- Closes the opening under a drone's control servo and carries the servo, so that both come out downward together. 160 a year.
- Datum: centre of the opening, on the skin's outer face. The opening is 47 × 46 mm; behind its edge are four screw seats at 55 × 36.
- Servo: 30 × 10 × 35 mm, lying flat, its output axis 5 mm above datum and 9 mm aft. Two ears have holes 36 mm apart fore and aft and face a plane 4.5 mm to one side of datum.
- The arm, 2.5 mm thick, turns in a plane 19.5 mm to that same side and reaches out through the cover. It swings 30° each way.
- Peak torque 1.05 N·m, on an arm 18 mm long.
- Slipstream, dust, and water that must be able to run out. Half of the covers sit in the wing, nearly level; the others sit in the tail, which slopes 28.5° sideways, with the arm's side uppermost.

Mounting the servo on its cover means one small part to unscrew and no bracket inside the wing. The plate is 63 × 54 × 2 mm, large enough to lap the opening by 4 mm or more, with a chamfered outer edge for the airflow.

Two posts, 8.5 mm high and 10 mm long, rise from it to meet the servo's ears. At peak torque the couple gives each screw 1.05 / 0.036 = 29 N, and half of the rod's 58 N crosses it: 41 N together. As the rod runs about 20 mm to one side of the ears, it also pulls on one screw with about 32 N. Both are little for a 2.2 mm screw in a 1.7 mm pilot hole. The case lies directly on the plate.

The arm passes through a slot 42 × 4.5 mm, with 1 mm free on either face; in the wing the same slot drains the bay. In the tail it doesn't: there it lies at the upper edge, and water gathers at the opposite one, about 19 mm lower. So the plate has two drain holes there, 20.5 mm from datum on the side away from the arm, one 19 mm fore and one 19 mm aft, so that whichever end hangs lower drains. They are 5 mm wide, as water easily hangs in a smaller hole, and clear the servo's case by 1.5 mm. I sinter it in PA12, since posts with cross holes would complicate a mould.

The part in CadQuery (millimetres):

```python
"""Servo cover. Carries the servo on two posts, and closes its bay; in the wing the slot for the arm also drains it, in the tail two holes do.

The origin lies in the arm's plane, on the skin's outer face; the opening's centre is at x = -19.5, and z points into the bay.
"""

import cadquery as cq

SERVO_Z = 5
SERVO_EARS = 36
SERVO_EAR_X = -15
ARM_THICK = 2.5
COVER, COVER_THICK, COVER_X, BAY, COVER_SCREWS = (63, 54), 2, -19.5, (47, 46), (55, 36)
PILOT_HOLE = {2.2: 1.7, 2.9: 2.3}
DRAIN_D, DRAIN_X, DRAIN_Y = 5, -20.5, 19  # from the opening's centre, at the edge that lies lowest in the tail

cover = (
    cq.Workplane("XY", origin=(COVER_X, 0, 0))
    .rect(*COVER)
    .extrude(-COVER_THICK)
    .edges("|Z")
    .fillet(5)
    .faces("<Z")
    .edges()
    .chamfer(0.8)
)
cover = (
    cover.moveTo(-COVER_X, 0)
    .slot2D(BAY[1] - 4, ARM_THICK + 2, 90)
    .rarray(*COVER_SCREWS, 2, 2)
    .circle(1.25)
    .pushPoints([(DRAIN_X, y) for y in (-DRAIN_Y, DRAIN_Y)])
    .circle(DRAIN_D / 2)
    .cutBlind(-COVER_THICK)
)

ears = (-SERVO_EARS / 2, SERVO_EARS / 2)
posts = (
    cq.Workplane("YZ", origin=(SERVO_EAR_X, 0, 0))
    .pushPoints([(y, (SERVO_Z + 3.5) / 2) for y in ears])
    .rect(2 * 2.8, SERVO_Z + 3.5)
    .pushPoints([(y, SERVO_Z) for y in ears])
    .circle(PILOT_HOLE[2.2] / 2)
    .extrude(-10)
)

result = cover.union(posts)
```
